- Inner half of a toy robot's right shin and foot, 100,000 a year; the ankle doesn't move.
- Datum: floor, at the seam with the outer half; x back, y up, z inward. The other foot limits z to 40.
- Outer half: bosses 5.2 across for 2.6 × 8 thread-forming screws at (−48, 23), (−10, 64), (34, 62) and (10, 87), ending at z −6, −10, −10 and −6.
- Knee: 4 mm pins at (0, 117.4) and (13, 110.9), ending at z 23.5; each end bears up to 285 N. The thigh's tongue, 21 in radius, turns ±14° on the first, its face at z 16.5.
- Gearbox: face at z 9.5, 3.1 mm holes at (−26.5, 24.5) and (24.5, 32.5).
- Driven rollers: 28 across, axle at (31, 14), z 11.2 to 19.2.
- Toe roller: 16 across, 14 wide, on a 3 mm pin, 50 long, at (−55, 8).
- Clear instep trim: x −37 to −18, y 39.5 to 53.5, z to 13; its flange, 1 mm thick at x −19 to −18, reaches y 55.5 and z 14.2.
- The foot must catch a backward tip within 5°.
- Hard floors.

With a rigid ankle, shin and foot can be one ABS moulding, and the knee's load runs into the foot without a joint, then through the gearbox's pegs and the toe pin to the rollers. The wall is 2.2 mm, with 1 mm ribs across the shin.

The knee's cheek stands at z 16.9, 0.4 mm from the tongue. The pins enter it by 6.6 mm, so 285 N presses with 285 / (4 × 6.6) = 11 MPa.

The sole lies 3 mm off the floor. At the heel a skid, 1.5 mm up, reaches to x 56, 25 mm behind the axle, and touches after atan(1.5/25) = 3.4°. It is cored from the seam so that it doesn't sink.

Openings for tongue and rollers cut the rim. Their edges lean 3.5°, so the mould shuts along them without slides.

Two pegs of 2.9 mm carry the gearbox, and the toe pin has a blind seat. Ribs hold the instep's flange and carry its foot. Four screws enter from this side, where the other leg hides them.

CAD program (CadQuery, mm):

```python
"""Right boot inner."""

import math
from itertools import combinations
import cadquery as cq

WALL, SHELL, RIB = 2.0, 2.2, 1.4               # small mouldings, the large shells, ribs
DRAFT, SKIN_DRAFT, SHUT_DRAFT = 0.7, 1.5, 3.5  # the last is for the edges of an opening along which the mould's halves shut
CLEARANCE, HEAD_ROOM = 2.9, 5.4               # holes for a 2.6 thread-forming screw
NUT_BOSS, WELL_BOSS, SEAT = 5.2, 8.0, 1.6
LAND = 2.8                                    # the straight part of a hole; the rest has draft
PEG = 3.0                                     # the gearbox's pegs are 0.1 less
STRIDE = 12
HIP_Z = 180
THIGH = 64
KNEE_Z = HIP_Z - THIGH * math.cos(math.radians(STRIDE))
THIGH_X, BOOT_X = 39, 44                      # the seams of thigh and boot
TONGUE_R = 21
TONGUE_HALF = 11.5
PIN = 4.0
KNEE_PIN_LENGTH = 40
LINK_AT = (13, -6.5)
SHIN_ROWS = [(13, -21, 45, 29, 0.94), (40, -22, 46, 29, 0.94), (58, -22, 47, 28.5, 0.95), (78, -25.5, 42, 26.5, 0.95),
             (98, -29.5, 30, 24.5, 0.95), (112.5, -31, 24, 24, 0.96)]
CHEEK_R, CHEEK_OUT = 13, (27.5, 20.5)         # the knee's cheeks: radius, reach to the inner and the outer side
CHEEK_DISH, KNEE_OPENING = (14, 0.6), (34, 103.7, 135)        # the opening's back, floor and top
FOOT_HALF, SOLE = 35, 3
ROLLER_OPENING, IDLER_OPENING, SOLE_OPENING = 13, 8.4, (0, 7)   # half their lengths, and the heights between which they are cut
ANKLE_AT, ANKLE_R, ANKLE_OUT, SCALLOP_R = (8, 41), 15, 31, 19.5
BOOT_SCREWS = [(-48, 23, 6), (-10, 64, 10), (34, 62, 10), (10, 87, 6)]
BOOT_RIBS = (47, 55, 71, 79, 95)
BOOT_WEBS = (0, 21)
TOE_RIBS = ((-41.5, 3), (-35.5, 16))
HEEL_SKID, HEEL_SKID_HALF = [(43.6, 4.4), (47.2, 1.5), (56, 1.5), (57, 3.1), (49.8, 12), (47.9, 12), (46.4, 4.4)], 10      # catches a tip backward, and rides over a mat's edge
HEEL_POCKET = [(48.6, 3.5), (54, 3.5), (49, 9.7)]             # cores the skid out from the seam
INSTEP_X = -18
INSTEP_HALF = 13
INSTEP_Y = (39.5, 53.5)
INSTEP_LEDGES, INSTEP_LEDGE = (-32, -23.5), (5, 8)            # ribs that the instep stands on: their depth, and their tips' distance from the seam
ROLLER_D = 28
ROLLER_WIDTH = 8
ROLLER_Z = 11.2
AXLE_AT = (31, ROLLER_D / 2)
IDLER_D, IDLER_WIDTH, IDLER_PIN = 16, 14, (3, 50)
IDLER_AT = (-55, IDLER_D / 2)
CASE_HALF, CASE_WALL = 8, 1.5
CASE_MOUNTS = [(-26.5, 24.5), (24.5, 32.5)]


def cos(degrees):
    return math.cos(math.radians(degrees))


def tan(degrees):
    return math.tan(math.radians(degrees))


def rounded_end(row, depth):
    """Rows that close a loft flat, with a round edge."""
    y, x0, x1, high, full = row
    rows = []
    for f in (0.15, 0.3, 0.45, 0.6, 0.72, 0.83, 0.92, 0.97, 1):
        edge = depth * (1 - f)
        rows.append((y - depth * (1 - math.sqrt(1 - f * f)), x0 + edge, x1 - edge, high - edge, full))
    return rows[::-1]


def evenly(rows, count=26):
    """Rows at even steps, on curves that pass through the given ones and never overshoot them."""
    steps = [math.hypot(b[0] - a[0], max(abs(v - u) for u, v in zip(a[1:4], b[1:4]))) for a, b in zip(rows, rows[1:])]
    rates = [[(v - u) / h for u, v in zip(a, b)] for a, b, h in zip(rows, rows[1:], steps)]
    slopes = [rates[0], *([2 * p * q / (p + q) if p * q > 0 else 0 for p, q in zip(a, b)] for a, b in zip(rates, rates[1:])), rates[-1]]
    out = []
    for i in range(count):
        s, k = i * sum(steps) / (count - 1), 0
        while k < len(steps) - 1 and s > steps[k]:
            s, k = s - steps[k], k + 1
        t, h = s / steps[k], steps[k]
        out.append([(1 + 2 * t) * (1 - t) ** 2 * a + t * (1 - t) ** 2 * h * p + t * t * (3 - 2 * t) * b + t * t * (t - 1) * h * q
                    for a, b, p, q in zip(rows[k], rows[k + 1], slopes[k], slopes[k + 1])])
    return out


def body(rows, wall, end, past=1.0):
    """A smooth, drafted half body along Y, `wall` inside the rows (y, x0, x1, height above XY, fullness).
    Fullness 0.55 is an ellipse and 1 nearly a box. It reaches a little past the parting plane."""
    near = [(rows[max(k - 1, 0)], rows[min(k + 1, len(rows) - 1)]) for k in range(len(rows))]
    rows = [(r[0], *(r[i] + way * wall * math.hypot(1, (b[i] - a[i]) / (b[0] - a[0])) for i, way in ((1, 1), (2, -1), (3, -1))), r[4])
            for r, (a, b) in zip(rows, near)]
    first, *rest, last = rows
    rows = [(first[0] + wall, *first[1:]), *rest, *rounded_end((last[0] - wall, *last[1:]), end - wall)]
    middle, reach, wires = (rows[0][0] + rows[-1][0]) / 2, (rows[-1][0] - rows[0][0]) / 2, []
    for y, x0, x1, high, full in evenly(rows):
        mid, half, knee = (x0 + x1) / 2, (x1 - x0) / 2, full * (high + past) - past
        a, b, c, d, e, f = [cq.Vector(mid + u * (half - z * tan(SKIN_DRAFT)), y - z * tan(SKIN_DRAFT) * (y - middle) / reach, z)
                            for u, z in ((1, -past), (1, knee), (full, high), (-full, high), (-1, knee), (-1, -past))]
        arch = cq.Edge.makeSpline([a, (c + d) * 0.5, f], tangents=[(b - a) * 3, (d - c) * 1.5, (f - e) * 3], parameters=[0, 1, 2], scale=False)
        wires.append(cq.Wire.assembleEdges([arch, cq.Edge.makeLine(f, a)]))
    return cq.Workplane(obj=cq.Solid.makeLoft(wires))


def faceted(corners, radius, wall):
    """A convex half body through corners (x, y, height), its edges rounded, `wall` inside them. Its flanks run on past the parting plane."""
    corners, facets = [cq.Vector(*c) for c in corners], []
    for a, b, c in sorted(combinations(corners, 3), key=lambda t: -(t[1] - t[0]).cross(t[2] - t[0]).Length):
        normal = (b - a).cross(c - a)
        if normal.Length > 1e-6:
            for n in (normal.normalized(), normal.normalized() * -1):
                if all(n.dot(p - a) < 1e-6 for p in corners) and all(n.dot(m) < cos(10) for m, _ in facets):
                    facets.append((n, n.dot(a)))
    facets = [(n, 2.5 if n.z < -0.99 else d - radius) for n, d in facets]
    core = []
    for (a, u), (b, v), (c, w) in combinations(facets, 3):
        volume = a.dot(b.cross(c))
        if abs(volume) > 1e-9:
            p = (b.cross(c) * u + c.cross(a) * v + a.cross(b) * w) * (1 / volume)
            if all(n.dot(p) < d + 1e-7 for n, d in facets) and all((p - q).Length > 1e-5 for q in core):
                core.append(p)
    faces = []
    for n, d in facets:
        ring = [p for p in core if abs(n.dot(p) - d) < 1e-6]
        if len(ring) > 2:
            centre = sum(ring, cq.Vector()) * (1 / len(ring))
            spoke = ring[0] - centre
            ring.sort(key=lambda p: math.atan2(n.dot(spoke.cross(p - centre)), spoke.dot(p - centre)))
            faces.append(cq.Face.makeFromWires(cq.Wire.makePolygon(ring, close=True)))
    rounded = cq.Solid.makeSolid(cq.Shell.makeShell(faces)).shell([], radius - wall)
    outer = max(rounded.Shells(), key=lambda s: s.Area())
    return cq.Workplane(obj=cq.Solid.makeSolid(outer))


def polygon_offset(points, by):
    """The polygon with each side moved outward."""
    turn = math.copysign(1, sum(a[0] * b[1] - b[0] * a[1] for a, b in zip(points, [*points[1:], points[0]])))
    out = []
    for before, p, after in zip([points[-1], *points[:-1]], points, [*points[1:], points[0]]):
        u, v = (cq.Vector(*p) - cq.Vector(*before)).normalized(), (cq.Vector(*after) - cq.Vector(*p)).normalized()
        shift = cq.Vector(u.y + v.y, -u.x - v.x) * (turn * by / (1 + u.dot(v)))
        out.append((p[0] + shift.x, p[1] + shift.y))
    return out


def outline(points, z, radius=0.0, grow=0.0):
    """A closed polygon with rounded corners at height z, grown outward."""
    moved = [cq.Vector(x, y, z) for x, y in polygon_offset(points, grow)]
    if not radius:
        return cq.Wire.makePolygon(moved, close=True)
    turn = sum(a.cross(b).z for a, b in zip(moved, [*moved[1:], moved[0]]))
    arcs = []
    for before, p, after in zip([moved[-1], *moved[:-1]], moved, [*moved[1:], moved[0]]):
        u, v = (before - p).normalized(), (after - p).normalized()
        half = math.acos(u.dot(v)) / 2
        r = max(radius + (grow if v.cross(u).z * turn > 0 else -grow), 0.3)
        leg = min(r / math.tan(half), 0.47 * (before - p).Length, 0.47 * (after - p).Length)
        arcs.append((p + u * leg, p + (u + v).normalized() * (leg * (1 - math.sin(half)) / math.cos(half)), p + v * leg))
    return cq.Wire.assembleEdges([e for a, b in zip(arcs, [*arcs[1:], arcs[0]])
                                  for e in (cq.Edge.makeThreePointArc(*a), cq.Edge.makeLine(a[2], b[0]))])


def prism(points, z0, z1, radius=0.0, grow=0.0, draft=DRAFT):
    """A drafted extrusion of a rounded polygon: true to size at z0, it narrows toward z1."""
    ends = [outline(points, z0, radius, grow), outline(points, z1, radius, grow - abs(z1 - z0) * tan(draft))]
    return cq.Workplane(obj=cq.Solid.makeLoft(ends, True))


def oblong(x0, x1, y0, y1):
    return [(x0, y0), (x1, y0), (x1, y1), (x0, y1)]


def turned(profile, at=(0, 0)):
    """A profile of (radius, z) revolved about an axis along Z."""
    return (cq.Workplane("XZ").polyline(profile).close().revolve(360, (0, 0, 0), (0, 1, 0))
            .rotate((0, 0, 0), (0, 0, 1), 37).translate((at[0], at[1], 0)))


def post(at, d, z0, z1, draft=DRAFT):
    """A drafted cylinder: d across at z0, it narrows toward z1; with a negative draft it widens."""
    return turned([(0, z0), (d / 2, z0), (d / 2 - abs(z1 - z0) * tan(draft), z1), (0, z1)], at)


def drum(at, radius, high, edge, wall, past=1.8):
    """Half a drum about Z with a round edge, `wall` inside its surface."""
    part = post(at, 2 * (radius - wall), -past, high - wall, SKIN_DRAFT)
    return part.faces(">Z").edges().fillet(edge - wall) if edge > wall else part


def notch(points, high, radius=0.0):
    """A drafted opening in the rim of a half shell."""
    return prism(points, -0.5, high, radius)


def leaning_notch(points, high):
    """An opening in the rim along whose edges the mould's halves shut: true to size at its roof, it widens toward the seam."""
    return prism(points, high, -1, draft=-SHUT_DRAFT)


def slab(z):
    """A block that is far larger than the part and stands on height z."""
    return cq.Workplane("XY", origin=(0, 0, z)).box(900, 900, 200, centered=(True, True, False))


def together(parts):
    """All the parts on one stack."""
    return cq.Workplane("XY").newObject([p.val() for p in parts])


def boss(at, d, tip):
    return post(at[:2], d, tip, 55, -DRAFT)


def rib(points, tip):
    return prism(points, tip, 55, draft=-DRAFT)


def socket(at, d, mouth, end):
    """A blind seat for a pin, with a lead-in; it is true to size at its far end."""
    r = d / 2
    wide = r + (end - mouth - LAND) * tan(DRAFT)
    return turned([(0, mouth - 0.05), (wide + 0.35, mouth - 0.05), (wide, mouth + 0.3), (r, end - LAND), (r, end), (0, end)], at)


def well(at, meet):
    """The recess of a screw that comes from +Z, its clearance hole and the seat of the other half's boss."""
    r, c, s = HEAD_ROOM / 2, CLEARANCE / 2, NUT_BOSS / 2 + 0.12
    return turned([(0, 60), (r + (60 - meet) * tan(DRAFT), 60), (r, meet + SEAT), (c, meet + SEAT),
                   (c, meet), (s, meet), (s + 0.25, meet - 1.3), (0, meet - 1.3)], at[:2])


KNEE_PINS = [(0, KNEE_Z), (LINK_AT[0], KNEE_Z + LINK_AT[1])]
KNEE_PIN_Z = (CHEEK_OUT[0] - CHEEK_OUT[1] + KNEE_PIN_LENGTH) / 2
TONGUE_Z = BOOT_X - THIGH_X
CHEEK_Z = TONGUE_Z + TONGUE_HALF + 0.4        # the cheek's inner face
IDLER_FACE = IDLER_WIDTH / 2 + 0.4


def foot_corners(half):
    sole = [(-71, SOLE, 0), (-69, SOLE + 0.3, half - 18), (-50, SOLE + 0.5, half - 5), (32, SOLE + 0.5, half - 4), (47, SOLE + 0.4, half - 12), (48, SOLE, 0)]
    welt = [(-76, 16, 0), (-74, 16, half - 14), (-52, 13, half - 2), (34, 13, half), (49, 14, half - 9), (50, 14, 0)]
    upper = [(-68, 30, 0), (-66, 29.5, half - 17), (-38, 42, 0), (-37, 41.5, half - 19), (-20, 44, 0), (-20, 43, half - 17), (-18, 25, half - 3), (34, 26, half - 3), (48, 30, 0), (47, 29, half - 11)]
    return sole + welt + upper


def boot_skin(wall):
    return (
        faceted(foot_corners(FOOT_HALF), 4, wall)
        .cut(post(ANKLE_AT, 2 * (SCALLOP_R + wall), -9, 45, -DRAFT))
        .union(body(SHIN_ROWS, wall, end=4))
        .union(drum(KNEE_PINS[0], CHEEK_R, CHEEK_OUT[0], 3, wall))
        .union(drum(KNEE_PINS[1], 7.5, CHEEK_OUT[0] - 1, 2.5, wall, past=2.2))
        .union(drum(ANKLE_AT, ANKLE_R, ANKLE_OUT, 1.8, wall))
    )


def boot_openings():
    """For the thigh's tongue, the rollers and the idler."""
    rooms = ((oblong(-TONGUE_R - 0.6, *KNEE_OPENING), CHEEK_Z),      # its edges lean
             (oblong(AXLE_AT[0] - ROLLER_OPENING, AXLE_AT[0] + ROLLER_OPENING, *SOLE_OPENING), ROLLER_Z + ROLLER_WIDTH + 1.2),
             (oblong(IDLER_AT[0] - IDLER_OPENING, IDLER_AT[0] + IDLER_OPENING, *SOLE_OPENING), IDLER_FACE + 0.2))
    return [leaning_notch(points, roof) for points, roof in rooms]


def instep_ledges():
    """They hang from the foot's roof and reach under the instep.."""
    (low, high), (deep, tip) = INSTEP_Y, INSTEP_LEDGE
    return [rib(oblong(x, x + RIB, low - deep, high), tip).cut(notch(oblong(x - 1, x + RIB + 1, low - 0.1, high + 1), INSTEP_HALF + 0.3))
            for x in INSTEP_LEDGES]


def boot_half():
    """Shin and foot in one moulding."""
    case = CASE_HALF + CASE_WALL + 0.1
    low, high = INSTEP_Y

    half = boot_skin(0).cut(slab(-200)).cut(boot_skin(SHELL))
    half = half.union(prism(HEEL_SKID, 0, HEEL_SKID_HALF, 0.8))
    half = half.cut(together([
        *boot_openings(),
        notch(HEEL_POCKET, HEEL_SKID_HALF - WALL, 0.8),
        prism([(INSTEP_X + 1, low - 4), (INSTEP_X - 19.4, low - 4), (INSTEP_X - 18.6, 47.2), (INSTEP_X - 8, high - 0.1), (INSTEP_X + 1, high + 0.4)],
              -1, INSTEP_HALF + 0.3, 1.5, 0.2),
        notch(oblong(INSTEP_X - 1.2, INSTEP_X + 1, low + 2.6, high + 2.4), INSTEP_HALF + 1.4),
    ]))

    # Bosses and ribs that stand on the shell's inner face.
    features = [
        *(boss(s, WELL_BOSS, -s[2] - 1.2) for s in BOOT_SCREWS),
        *(boss(at, 7.6, CHEEK_Z) for at in KNEE_PINS),
        boss(IDLER_AT, 6.4, IDLER_FACE),
        *(boss(at, 4.4, case) for at in CASE_MOUNTS),
        *(rib(oblong(x - 0.6, x + 0.6, y, y + 8), case + 0.5) for x, y in CASE_MOUNTS),
        rib(oblong(INSTEP_X + 0.2, INSTEP_X + 0.2 + RIB, low + 4, high + 2), 9),
        *instep_ledges(),
        *(rib(oblong(-17 if y < high + 3 else -40, 55, y, y + 1), 3 if y < BOOT_RIBS[-1] else 9) for y in BOOT_RIBS),
        *(rib(oblong(x, x + 1, BOOT_RIBS[0] + 0.5, BOOT_RIBS[-1] + 0.5), 3.5) for x in BOOT_WEBS),
        *(rib(oblong(x, x + 1, 0, high), z) for x, z in TOE_RIBS),
    ]
    outside = slab(-0.4).cut(boot_skin(WALL / 2))      # all that lies past the middle of the shell's wall
    half = half.union(features[0].union(together(features[1:])).cut(outside))

    half = half.union(together([post(at, PEG - 0.1, case + 1, case - 3) for at in CASE_MOUNTS]))
    return half.cut(together([
        *(well(s, -s[2]) for s in BOOT_SCREWS),
        *(socket(at, PIN + 0.05, CHEEK_Z, KNEE_PIN_Z + 0.3) for at in KNEE_PINS),
        socket(IDLER_AT, IDLER_PIN[0] + 0.05, IDLER_FACE, IDLER_PIN[1] / 2 + 0.3),
        post(KNEE_PINS[0], CHEEK_DISH[0], CHEEK_OUT[0] - CHEEK_DISH[1], CHEEK_OUT[0] + 0.2, -45),
    ]))


result = boot_half()
```
